Our robot's foot has a sole that slides and presses on a force sensor. You're designing the fixed part inside it. Origin at the ball's centre, z up the shin.

Above: a flat metal tab at z = 5, with 2.9 mm tapping screws coming down at x = −5, y = ±7. Stuck under it is a 7.6 mm sensor whose 4 mm puck reaches down to z = 4.2; its 6.4 mm tail leaves toward +x and turns up at x = 6.8. Touch neither.

The sole is a cup of 17.75 mm inner radius with a 3 mm steel plunger on the axis. Its lip has a 16 mm radius opening, underside at z = 2.3 when loaded. Unloaded, it must drop 1.2 mm by its own weight and hang. A key in it, 2 mm wide, lies on the +x side from 13.5 mm radius outward. Inside the cup, keep above z = −9.

Side force reaches 7.6 N. Six a year.

Guiding, hanging, keying and clearing the sensor all meet in one small lid, so I print it in PA12.

The plunger runs in a central tube that reaches down to z = −7.5. The ball's centre lies within its length, so a push square to the floor doesn't cock the sole. Side force does: 7.6 N at the ball's underside, z = −20, leans the plunger on the bore's lower and upper ends with about 17 and 9 N. At a friction coefficient of 0.2 that keeps about 5 N of the foot's load from the sensor, so it reads low while a foot pulls sideways. Such a foot carries 9.5 N, so about 4 N still arrives: let the controller take the reading as touch, not as weight. The bore is drilled to 3.2 mm after printing, because a rough guide would hold a light sole up.

A rim of 17 mm radius, top at z = 1.1, catches the lip after 1.2 mm, with 1 mm overlap. Above it the neck is 15.25 mm in radius, 0.75 mm clear of the lip. A 2.8 mm slot in the rim takes the key with 0.4 mm play a side.

Under the tab a pocket 1.3 mm deep leaves 0.5 mm beneath the puck, so the core never presses the sensor; it extends toward +x for the tail. Two 6.5 mm bosses, 10 mm long with 2.3 mm pilots, take the screws, and webs tie them to the guide.

CAD program (OpenSCAD, mm):

```openscad
// Foot core. The lid of the foot, screwed under the shin's tab. It guides the plunger and the liner's key, and leaves the sensor room. The sole is a rubber cap glued on a stiff liner, whose hub holds the plunger.

$fn = 96;
eps = 0.01;

FOOT_R = 20;
TAPPING_PILOT = 2.3;  // for ST2.9 in PA12
LEAD_IN = 0.4;
POCKET_R = 3;
SKIRT = 5;  // the foot reaches this far above the ball's centre
FOOT_SCREWS = [[-5, -7], [-5, 7]];  // x and y from the ball's centre
TAIL_AT = 6;
SOLE_DROP = 1.2;  // a lifted sole falls so far off the sensor, and hangs by the cap's lip on the core's rim
HEADROOM = 1.5;  // over a loaded sole: from cap to tab, from hub to guide and from key to lid
CAP_WALL = 1.2;
GLUE_GAP = 0.05;
CAP_TOP = SKIRT - HEADROOM;
LINER_R = FOOT_R - CAP_WALL - GLUE_GAP;
LINER_WALL = 1;
LINER_TOP = CAP_TOP - CAP_WALL;  // the cap's lip lies on it
LIP_R = 16;
SOLE_PLAY = 0.75;
// a rib in the liner, from that radius out, runs in a slot of the core; a foot at its limit of grip puts 5 N on it
KEY_W = 2;
KEY_R = 13.5;
KEY_PLAY = 0.4;
CORE_R = LINER_R - LINER_WALL - SOLE_PLAY;
CORE_WALL = 1.2;
BOSS_D = 6.5;
BOSS_L = 10;
PLUNGER_D = 3;
// the ball's centre lies within the guide, so a push square to the floor does not cock the sole
GUIDE_BORE = PLUNGER_D + 0.2;
GUIDE_D = 7;
GUIDE_L = 12.5;
SENSOR_D = 7.6;
SENSOR_T = 0.3;
PUCK_H = 0.5;
PUCK_PLAY = 0.5;  // under the puck, so that the core never presses it

crown = LIP_R - SOLE_PLAY;
rim = LINER_TOP - SOLE_DROP;
room = SENSOR_T + PUCK_H + PUCK_PLAY;
under = rim - CORE_WALL;
lid = SKIRT - CORE_WALL;
slot = KEY_W / 2 + KEY_PLAY;

module shell() {
    rotate_extrude()
        polygon([
            [0, SKIRT - GUIDE_L], [GUIDE_D / 2, SKIRT - GUIDE_L],
            [GUIDE_D / 2, lid], [crown - CORE_WALL, lid],
            [crown - CORE_WALL, under], [CORE_R - LEAD_IN, under],
            [CORE_R, under + LEAD_IN], [CORE_R, rim],
            [crown, rim], [crown, SKIRT], [0, SKIRT]
        ]);
}

// the key's slot, with a lead-in
module key_slot() {
    translate([KEY_R, 0, 0])
        rotate([90, 0, 90])
            linear_extrude(FOOT_R - KEY_R)
                polygon([
                    [slot + LEAD_IN, under - eps], [slot + LEAD_IN, under],
                    [slot, under + LEAD_IN], [slot, lid],
                    [-slot, lid], [-slot, under + LEAD_IN],
                    [-slot - LEAD_IN, under], [-slot - LEAD_IN, under - eps]
                ]);
}

module bosses() {
    translate([0, 0, SKIRT - BOSS_L])
        linear_extrude(BOSS_L)
            for (screw = FOOT_SCREWS) {
                translate(screw) circle(d = BOSS_D);
                hull() {  // a web from each boss to the guide
                    circle(d = CORE_WALL);
                    translate(screw) circle(d = CORE_WALL);
                }
            }
}

module pocket_outline(more = 0) {
    translate([TAIL_AT / 2 - 0.5, 0])
        offset(r = POCKET_R + more)
            square([SENSOR_D + TAIL_AT - 2 * POCKET_R, SENSOR_D + 1 - 2 * POCKET_R], center = true);
}

module guide_bore() {
    translate([0, 0, SKIRT - GUIDE_L - eps]) {
        cylinder(d = GUIDE_BORE, h = GUIDE_L + 2 * eps);
        cylinder(r1 = GUIDE_BORE / 2 + LEAD_IN + eps, r2 = GUIDE_BORE / 2, h = LEAD_IN + eps);
    }
}

difference() {
    union() {
        difference() {
            shell();
            key_slot();
        }
        bosses();
        translate([0, 0, SKIRT - room - CORE_WALL])
            linear_extrude(room + CORE_WALL)
                pocket_outline(CORE_WALL);
    }
    translate([0, 0, SKIRT - room])
        linear_extrude(room + eps)
            pocket_outline();
    guide_bore();
    for (screw = FOOT_SCREWS)
        translate([screw[0], screw[1], SKIRT - BOSS_L - eps])
            cylinder(d = TAPPING_PILOT, h = BOSS_L + 2 * eps);
}
```
